- The aft end of an aircraft's tail cone is a thin sheet cowl in two halves, left and right, round a pusher motor. This part joins the halves at their open end and keeps them round.
- Datum: the motor's axis, and the cowl's aft edge.
- The cowl's inside is 356 across at that edge. It widens forward, most of all at the bottom.
- The motor's rotor is 318 across and ends 12 mm ahead of the edge. The motor must come out aft without cutting the cowl, and its cooling air leaves the same way.
- A propeller backplate turns 10 mm behind the edge.
- Load: propeller wash and handling only. Outdoors, in view.
- 12 a year.

A flat ring does this job, laser-cut from 6.35 mm 6061-T6 and painted black because it shows. It is bonded inside both halves of the cowl.

The bore is 330 mm. That leaves 6 mm all round the 318 mm rotor when the motor is drawn out, and a wide outlet for the cooling air. What remains between bore and cowl is a band 13 mm wide, ample for wash and handling.

The edge is cut square while the cowl flares forward, so the outline is taken at the aft face, where the cowl is narrowest. The ring then goes in from behind and touches the cowl along its aft edge, and glue fills the wedge ahead of it. The ring's aft face is flush with the cowl's, so the full 10 mm to the turning backplate stays free.

The part in build123d (millimetres):

```python
"""Cowl ring.

x is to the aircraft's right, y up and z aft. The motor's axis is at x = 0, y = 1730, and the cowl's aft edge at z = 3.175.
"""

import functools
import math
from bisect import bisect
from itertools import accumulate
from build123d import *

PUSHER_Z = 1730
SKIN = 1.21
BOND = 0.12  # glue line
MEDIUM = 6.35
FUSELAGE = [
    (-1645, 178, 1552, 1730, 1908, 0.55, 0.55),
    (-1300, 295, 1280, 1680, 1975, 0.62, 0.52),
    (-900, 480, 880, 1500, 2035, 0.80, 0.56),
    (-600, 615, 660, 1320, 2083, 0.92, 0.66),
    (-205, 698, 546, 1200, 2195, 0.96, 0.78),
    (250, 720, 502, 1180, 2212, 0.95, 0.82),
    (650, 720, 498, 1175, 2140, 0.92, 0.82),  # the cabin and nose ahead of the wing
    (1150, 704, 503, 1162, 2060, 0.85, 0.82),
    (1700, 650, 530, 1130, 1900, 0.73, 0.78),
    (2400, 470, 640, 1060, 1510, 0.60, 0.66),
    (2920, 160, 875, 1015, 1160, 0.55, 0.55),
]


def blend(rows, straight=()):
    """The rows' values at any station, on cubics that never overshoot them; the bays listed in straight are ruled."""
    at = [r[0] for r in rows]
    steps = [b - a for a, b in zip(at, at[1:])]
    rates = [[(q - p) / h for p, q in zip(a[1:], b[1:])] for a, b, h in zip(rows, rows[1:], steps)]
    slopes = [None] * len(rows)
    for k in range(1, len(steps)):
        a, b = 2 * steps[k] + steps[k - 1], steps[k] + 2 * steps[k - 1]
        slopes[k] = [(a + b) / (a / p + b / q) if p * q > 0 else 0 for p, q in zip(rates[k - 1], rates[k])]
    for k in straight:
        slopes[k] = slopes[k + 1] = rates[k]
    for end, bay, beside in ((0, 0, 1), (-1, -1, -2)):
        slopes[end] = slopes[end] or [(3 * r - s) / 2 for r, s in zip(rates[bay], slopes[beside] or rates[bay])]

    @functools.cache
    def values(v):
        k = min(max(bisect(at, v) - 1, 0), len(steps) - 1)
        t, h = (v - at[k]) / steps[k], steps[k]
        return [(1 + 2 * t) * (1 - t) ** 2 * a + t * (1 - t) ** 2 * h * p + t * t * (3 - 2 * t) * b + t * t * (t - 1) * h * q for a, b, p, q in zip(rows[k][1:], rows[k + 1][1:], slopes[k], slopes[k + 1])]

    return values


def cross(a, b):
    x, y, z = a[1] * b[2] - a[2] * b[1], a[2] * b[0] - a[0] * b[2], a[0] * b[1] - a[1] * b[0]
    size = math.hypot(x, y, z)
    return x / size, y / size, z / size


def less(a, b, times=1):
    return tuple(p - q * times for p, q in zip(a, b))


def dot(a, b):
    return sum(p * q for p, q in zip(a, b))


def arcs(spot, a, b, within=0.02):
    """The arcs and lines that follow a plane curve from a to b, as a laser cuts it."""
    start, early, middle, late, end = (spot(a + (b - a) * k / 4) for k in range(5))
    if max((p - start).cross((end - start).normalized()).length for p in (early, middle, late)) < within / 2:
        return [Edge.make_line(start, end)]
    arc = Edge.make_three_point_arc(start, middle, end)
    if b - a < 0.002 or max(abs((p - arc.arc_center).length - arc.radius) for p in (early, late)) < within:
        return [arc]
    return arcs(spot, a, (a + b) / 2) + arcs(spot, (a + b) / 2, b)


class Lines:
    """A surface that is lofted through close sections of fair(u, v): u runs round a section, breaking at us, and v along the stations."""

    def __init__(self, fair, us, stations, points=24, sag=0.6, crease=5, longest=1100):
        self.fair, self.us, self.stations, self.points, self.sag, self.crease, self.longest = fair, us, stations, points, sag, crease, longest

    def bays(self, a, b):
        """How many ruled bays keep the loft from a to b within its sag of the fair surface, and its creases within their angle."""
        needed = (b - a) / self.longest
        for u in (self.us[0] + (self.us[-1] - self.us[0]) * (k + 0.5) / 16 for k in range(16)):
            start, here, end = (self.fair(u, v) for v in (a, (a + b) / 2, b))
            sag = abs(dot(less(here, start), cross(less(self.fair(u + 1e-4, a), start), less(end, start))))
            needed = max(needed, math.sqrt(sag / self.sag), math.degrees(8 * sag / math.dist(start, end)) / self.crease)
        return min(needed, (b - a) / 4)

    def divided(self, a, b, steps=8):
        """The sections from a up to b: they stand close where the surface turns."""
        step = (b - a) / steps
        run = [0, *accumulate(self.bays(a + k * step, a + (k + 1) * step) for k in range(steps))]
        count = max(math.ceil(run[-1] - 0.2), 1)
        shares = [(bisect(run, share) - 1, share) for share in (run[-1] * k / count for k in range(1, count))]
        return [a, *(round(a + step * (k + (share - run[k]) / (run[k + 1] - run[k]))) for k, share in shares)]

    @functools.cached_property
    def sections(self):
        return [v for a, b in zip(self.stations, self.stations[1:]) for v in self.divided(a, b)] + self.stations[-1:]

    def between(self, v0, v1):
        return [v0, *(v for v in self.sections if v0 + 1 < v < v1 - 1), v1]

    def point(self, u, v):
        k = min(max(bisect(self.sections, v), 1), len(self.sections) - 1)
        a, b = self.sections[k - 1 : k + 1]
        start = self.fair(u, a)
        return less(start, less(start, self.fair(u, b)), (v - a) / (b - a))

    @functools.cache
    def across(self, v):
        a, b, c = (self.fair(self.us[0] + (self.us[-1] - self.us[0]) * f, v) for f in (0.1, 0.45, 0.7))
        return cross(less(b, a), less(c, a))

    def inside(self, u, v, depth, square=None):
        """The point that lies depth under the surface, within its section or the plane that is square to a vector."""
        here, square = self.point(u, v), square or self.across(v)
        if not depth:
            return here
        out = cross(less(self.fair(u + 1e-5, v), self.fair(u - 1e-5, v)), less(self.fair(u, v + 0.01), self.fair(u, v - 0.01)))
        lean = dot(out, square)
        return less(here, less(out, square, lean), depth / (1 - lean * lean))

    def curves(self, spot, u0=None, u1=None):
        u0, u1 = self.us[0] if u0 is None else u0, self.us[-1] if u1 is None else u1
        us = [u0, *(u for u in self.us if u0 + 0.01 < u < u1 - 0.01), u1]
        shares = [0.4 * k / self.points + 0.3 * (1 - math.cos(math.pi * k / self.points)) for k in range(self.points + 1)]
        rows = [[a + (b - a) * f for f in shares] for a, b in zip(us, us[1:])]
        return [Edge.make_spline([Vector(spot(u)) for u in row], parameters=row) for row in rows]

    def wire(self, spot, u0=None, u1=None):
        edges = self.curves(spot, u0, u1)
        end, start = edges[-1] @ 1, edges[0] @ 0
        return Wire(edges + [Edge.make_line(end, start)] if (end - start).length > 1e-3 else edges)

    def wall(self, v, u0, u1, thick=SKIN, depth=0):
        outer, inner = (self.curves(lambda u: self.inside(u, v, d), u0, u1) for d in (depth, depth + thick))
        return Wire([*outer, Edge.make_line(outer[-1] @ 1, inner[-1] @ 1), *inner[::-1], Edge.make_line(inner[0] @ 0, outer[0] @ 0)])

    def skin(self, v0, v1, *words):
        """A panel of even wall."""
        return Solid.make_loft([self.wall(v, *words) for v in self.between(v0, v1)], ruled=True)

    def solid(self, v0, v1, depth=0, u0=None, u1=None):
        """The whole body between two stations, depth under the surface."""
        return Solid.make_loft([self.wire(lambda u: self.inside(u, v, depth), u0, u1) for v in self.between(v0, v1)], ruled=True)

    def section(self, plane, v, thick, depth=SKIN + BOND, u0=None, u1=None):
        """In the plane's own coordinates, the outline of a square-cut plate that is bonded into the skin near station v."""
        origin, square, right, up = map(tuple, (plane.origin, plane.z_dir, plane.x_dir, plane.y_dir))

        def cut(u, offset, depth):
            at, height = v, lambda w: dot(less(self.point(u, w), origin), square) - offset
            for _ in range(4):
                at -= height(at) / (height(at + 0.5) - height(at - 0.5))
            found = less(self.inside(u, at, depth, square), origin)
            return Vector(dot(found, right), dot(found, up))

        @functools.cache
        def spot(u):
            middle = cut(u, 0, depth)
            inward = (middle - cut(u, 0, 0)).normalized()
            return middle + inward * max(0, *((cut(u, side * thick / 2, depth) - middle).dot(inward) for side in (1, -1)))

        u0, u1 = u0 or self.us[0], u1 or self.us[-1]
        us = [u0, *range(math.floor(u0) + 1, math.ceil(u1)), u1]
        edges = [edge for a, b in zip(us, us[1:]) for edge in arcs(spot, a, b)]
        return Face(Wire(edges + [Edge.make_line(spot(u1), spot(u0))] if (spot(u1) - spot(u0)).length > 1e-3 else edges))

    def find(self, v, axis, value, u0, u1):
        """The u between u0 and u1 at which the section at v reaches a value of x (0), y (1) or z (2)."""
        for _ in range(40):
            u = (u0 + u1) / 2
            u0, u1 = (u, u1) if (self.point(u, v)[axis] < value) == (self.point(u0, v)[axis] < value) else (u0, u)
        return u


def body_lines(rows, straight=(), points=12, breaks=1, **fairness):
    """A body along y. u runs from the bottom (-2) over the left side (-1), the top (0) and the right side (1) to the bottom (2).

    A value of u has one slope on all sections, so that the skin between two of them bends without twist."""
    values = blend([(y, w, mid, top, w * above, mid + (top - mid) * above, low, w * below, mid + (low - mid) * below) for y, w, low, mid, top, above, below in rows], straight)
    usual = [(sum(abs(r[end] - r[3]) for r in rows) / sum(r[1] for r in rows), sum(r[full] for r in rows) / len(rows)) for end, full in ((4, 5), (2, 6))]

    def point(u, v):
        w, mid, *halves = values(v)
        u = (u + 2) % 4 - 2
        (crown, shoulder, flank), s, (aspect, full) = (halves[:3], abs(u), usual[0]) if abs(u) <= 1 else (halves[3:], 2 - abs(u), usual[1])
        rise, run = aspect * s * (2 * (1 - s) * (1 - full) + s * full), (1 - s) * ((1 - s) * full + 2 * s * (1 - full))
        lead, tall = rise * (w - shoulder) - run * abs(crown - flank), abs(flank - mid)
        root = lead + math.sqrt(lead**2 + rise * run * tall * shoulder)
        t = root / (root + run * tall)
        a, b, c, d = (1 - t) ** 3, 3 * t * (1 - t) ** 2, 3 * t * t * (1 - t), t**3
        return math.copysign(b * shoulder + (c + d) * w, u), v, (a + b) * crown + c * flank + d * mid

    return Lines(point, [k / breaks for k in range(-2 * breaks, 2 * breaks + 1)], [r[0] for r in rows], points // breaks, **fairness)


fuselage = body_lines(FUSELAGE, points=48, sag=1, crease=4)


def disc(x, y, d):
    return Face(Wire.make_circle(d / 2, Plane((x, y, 0))))


def take(*faces):
    """Cuts openings out of the sketch in hand."""
    add(faces, mode=Mode.SUBTRACT)


def across(y):
    """The plane of a frame or bulkhead: its x is x, its y is z."""
    return Plane((0, y, 0), (1, 0, 0), (0, -1, 0))


BELL_D = 318
COWL_Y = FUSELAGE[0][0] + MEDIUM / 2

with BuildPart() as ring:
    with BuildSketch():
        add(fuselage.section(across(COWL_Y), COWL_Y, MEDIUM, BOND / 4))
        take(disc(0, PUSHER_Z, BELL_D + 12))
    extrude(amount=MEDIUM / 2, both=True)

result = ring.part
```
